Left pedal arm of a bicycle. Distances outward are from the wheel's plane.

- Spindle: ends at 59 mm, with a standard square taper, 12.65 mm across flats at the end, 2 degrees a side, 20 mm long, of which the arm covers 18. An M8 × 1 bolt, head 18 mm in diameter, draws the arm on.
- Pedal: 9/16 in × 20 thread, left-handed, 170 mm from the spindle's axis.
- A workshop must be able to pull the arm off with a standard M22 × 1 puller.
- Room: the frame's tube reaches 51 mm outward where the arm's tip passes it. The bearing cup ends at 34 mm. The folded stand's hinge, about 134 mm from the spindle's axis, reaches 55 mm.
- Load: 1,000 N on the pedal, about 68 mm outside the arm's middle, repeated at every turn.
- Rain, grit and shoe rub.
- 30,000 a year.

Repeated bending and a deep hub on a slim arm suit a forging, here 6061-T6 with 3 degrees of draft from a flat parting plane, 1.5 on the hub's innermost 7.5 mm, black anodised.

The arm is 17 mm thick and tapers from 32 mm wide at the hub to 26 mm at the pedal. Where it leaves the 36 mm hub, 1,000 N × 152 mm over about 2,540 mm³ gives 60 MPa, with the pedal's twist on top. The arm's inner face meets the hub in a 4 mm radius, which runs on round the arm's edges to the parting plane. In a sharp corner there, the metal could fold in the die and the repeated load could start a crack. A groove 4 mm deep along the inner face saves weight near the middle of the section, where the stress from bending in the wheel's plane is low. When the arm points down, the load bends it sideways instead: 1,000 N × 68 mm over about 825 mm³ gives 82 MPa at the groove's edges. Smooth, bare 6061-T6 bears 97 MPa or so in reversed bending, but anodising and the groove's sharp inside corners lower that, so the margin is not sure. Anodised arms must pass a fatigue test before the series starts. If they crack at the groove, it must be left out: 1,000 N × 68 mm over about 1,200 mm³ then gives 57 MPa. The inner face runs 60 mm out, about 9 mm clear of the frame's tube and 5 mm clear of the stand's hinge.

The square hole continues 3 mm past the spindle's end, so the bolt can draw the arm further on as the taper beds in. The bolt sits in a 21 mm bore, whose outer 11 mm is tapped M22 × 1 for the puller.

The model, in FreeCAD:

```python
"""Left crank. z = 0 lies 68.5 mm out from the wheel's plane, and +z points outward."""

from math import cos, sin, tan, atan2, radians

import FreeCAD as App
import Part
from FreeCAD import Vector

DRAFT = 3
CHAIN_LINE = 46.5
TEETH_T = 2
RING_T = 3
CRANK_L = 170
CRANK_T = 17
CRANK_HUB = 20
SPINDLE_L, SQUARE, TAPER, TAPER_L, TAPER_CORNER, TAPER_DRAW = 118, 12.65, 2, 18, 2.5, 3  # JIS square taper
PEDAL_THREAD = (14.29, 1.27)
PULLER_THREAD = 22, 1  # M22 x 1 for a crank puller

CRANK_Y = CHAIN_LINE - TEETH_T / 2 + RING_T
TAPER_END = SPINDLE_L / 2 - CRANK_Y - CRANK_HUB  # where the spindle ends in a crank
CRANK_MOUTH, CRANK_FLOOR = TAPER_END - TAPER_L, TAPER_END + TAPER_DRAW


def rounded_wire(corners):
    """A closed wire through (point, radius) corners; radius 0 leaves a corner sharp."""
    edges = []
    starts, ends, arcs = [], [], []
    for i, (point, radius) in enumerate(corners):
        if radius == 0:
            starts.append(point)
            ends.append(point)
            arcs.append(None)
            continue
        back = (corners[i - 1][0] - point).normalize()
        ahead = (corners[(i + 1) % len(corners)][0] - point).normalize()
        half = back.getAngle(ahead) / 2
        start = point + back * (radius / tan(half))
        end = point + ahead * (radius / tan(half))
        middle = point + (back + ahead).normalize() * (radius / sin(half) - radius)
        starts.append(start)
        ends.append(end)
        arcs.append(Part.Arc(start, middle, end).toShape())
    for i, arc in enumerate(arcs):
        if arc is not None:
            edges.append(arc)
        edges.append(Part.LineSegment(ends[i], starts[(i + 1) % len(corners)]).toShape())
    return Part.Wire(edges)


def taper_width(z):
    return SQUARE + 2 * (TAPER_END - z) * tan(radians(TAPER))


def square_taper(ends, corner):
    sections = []
    for z in ends:
        w = taper_width(z) / 2
        sections.append(rounded_wire([
            (Vector(x, y, z), corner) for x, y in [(-w, -w), (w, -w), (w, w), (-w, w)]
        ]))
    return Part.makeLoft(sections, True)


def arm_outline(z):
    inset = z * tan(radians(DRAFT))
    slope = atan2(16 - 13, CRANK_L + 13.5)
    root = 16 - inset / cos(slope) - inset * tan(slope)
    tip = 13 - inset / cos(slope) + inset * tan(slope)
    end = CRANK_L + 13.5 - inset
    return rounded_wire([
        (Vector(inset, -root, z), 0),
        (Vector(end, -tip, z), 12.5 - inset),
        (Vector(end, tip, z), 12.5 - inset),
        (Vector(inset, root, z), 0),
    ])


def slot_outline(x, length, width, z):
    r = width / 2
    a, b = x - length / 2 + r, x + length / 2 - r
    return Part.Wire([
        Part.LineSegment(Vector(a, -r, z), Vector(b, -r, z)).toShape(),
        Part.Arc(Vector(b, -r, z), Vector(b + r, 0, z), Vector(b, r, z)).toShape(),
        Part.LineSegment(Vector(b, r, z), Vector(a, r, z)).toShape(),
        Part.Arc(Vector(a, r, z), Vector(a - r, 0, z), Vector(a, -r, z)).toShape(),
    ])


def crank_forging():
    """The arm runs along +x, parted on z = 0, with its outer face up."""
    hub = 18
    spigot = hub - 3.5
    top = CRANK_T / 2 + 1

    arm = Part.makeLoft([arm_outline(0), arm_outline(CRANK_T / 2)], True, True)
    rim = [
        e for e in arm.Edges
        if e.CenterOfMass.z > CRANK_T / 2 - 0.01 and e.CenterOfMass.x > 1
    ]
    arm = arm.makeFillet(3.5, rim)
    arm = arm.fuse(arm.mirror(Vector(0, 0, 0), Vector(0, 0, 1))).removeSplitter()

    hub_profile = [
        (0, CRANK_MOUTH, 0), (spigot - 0.2, CRANK_MOUTH, 0), (spigot, -CRANK_HUB, 0),
        (hub - 1.2, -CRANK_HUB, 1.5), (hub, 0, 0), (hub - 0.6, top, 3), (0, top, 0),
    ]
    # its seam lies away from the arm
    hub_wire = rounded_wire([(Vector(-r, 0, z), fillet) for r, z, fillet in hub_profile])
    boss = Part.Face(hub_wire).revolve(Vector(0, 0, 0), Vector(0, 0, 1), 360)

    # lightening groove
    groove_x, groove_l = CRANK_L / 2 + 4, CRANK_L - 48
    narrowing = 2 * 4 * tan(radians(30))
    groove = Part.makeLoft([
        slot_outline(groove_x, groove_l, 15, -CRANK_T / 2),
        slot_outline(groove_x, groove_l - narrowing, 15 - narrowing, -CRANK_T / 2 + 4),
    ], True, True)

    # the inner half is rounded where the arm meets the hub, as far as the parting plane
    forging = arm.fuse(boss).removeSplitter()
    outer_half = Part.makeBox(400, 60, 20, Vector(-200, -30, 0))
    corner = Vector(hub, 0, -CRANK_T / 2)
    inner_half = forging.cut(outer_half)
    joint = min(inner_half.Edges, key=lambda e: e.CenterOfMass.distanceToPoint(corner))
    inner_half = inner_half.makeFillet(4, [joint])
    return forging.common(outer_half).fuse(inner_half).removeSplitter().cut(groove)


bolt_room = Part.makeCylinder(
    (PULLER_THREAD[0] - PULLER_THREAD[1]) / 2, CRANK_T / 2 + 1 - CRANK_FLOOR, Vector(0, 0, CRANK_FLOOR)
)
puller_hole = Part.makeCylinder(PULLER_THREAD[0] / 2, 11, Vector(0, 0, CRANK_T / 2 + 1 - 11))
pedal_hole = Part.makeCylinder(PEDAL_THREAD[0] / 2, 2 * CRANK_T, Vector(CRANK_L, 0, -CRANK_T))

result = (
    crank_forging()
    .cut(bolt_room)
    .cut(puller_hole)
    .cut(pedal_hole)
    .cut(square_taper((CRANK_MOUTH, CRANK_FLOOR), TAPER_CORNER))
    .removeSplitter()
)
Part.show(result)
```
